- 400 a year, to lie between a patient's finger and the stiff underside of an air-driven finger strapped on top of it.
- That underside is a row of 20 narrow plastic bars at 4.3 mm pitch and two clips 8 mm long. All are flush, 1.7 mm below the finger's neutral line. The gaps between bars close as it curls, and could nip skin.
- Datum: x from the root. The row starts at x 0 and the tip clip ends at x 102.
- The clips have strap ears at both sides; their necks leave 14 mm free between them.
- It curls with the finger: 120 degrees over 86 mm.
- Contact force: up to about 4 N at the tip.
- Sweat, disinfectant wipes.

The pad has to bridge moving gaps without stiffening the finger. Its lower face lies 2.7 mm below the neutral line, and at a bend radius of 41 mm it shortens by 2.7 / 41 = 7%. Closed-cell foam takes that easily and keeps sweat out. At 1 mm it stays close to the neutral line and still covers the bars.

One continuous strip runs from the root to x 103, a millimetre past the tip clip, so only the outer ends of the gaps, about 2 mm at each side, stay open to the skin. It is 13 mm wide, which leaves 0.5 mm beside each strap ear's neck. The corners have a 2 mm radius against peeling.

An adhesive back sticks it to all bars and both clips. It is laser-cut from sheet, so a longer or shorter finger changes only the cutting file.

The model, in FreeCAD:

```python
"""Bottom pad 20."""

import FreeCAD as App
import Part
from FreeCAD import Vector

PITCH = 4.3
BAR_T = 1.6
STRIP_T = 0.2
PAD_W, PAD_T, PAD_R = 13, 1, 2
FLOOR = STRIP_T / 2
RING_LOW = -FLOOR - BAR_T
PAD_LOW = RING_LOW - PAD_T
CLIP_L = 8


def clip_centres(rings):
    first = rings[0] * PITCH + CLIP_L / 2
    return first, first + CLIP_L + rings[1] * PITCH


def nose_x(rings):
    """From the root to the front of the tip clip."""
    return clip_centres(rings)[1] + CLIP_L / 2


def make_pad(rings):  # self-adhesive foam between the skin and the bars of all rings and clips
    pad = Part.makeBox(nose_x(rings) + 1, PAD_W, PAD_T, Vector(0, -PAD_W / 2, PAD_LOW))
    corners = [e for e in pad.Edges if e.BoundBox.ZLength > PAD_T / 2]
    return pad.makeFillet(PAD_R, corners)


result = make_pad((12, 8))
Part.show(result)
```
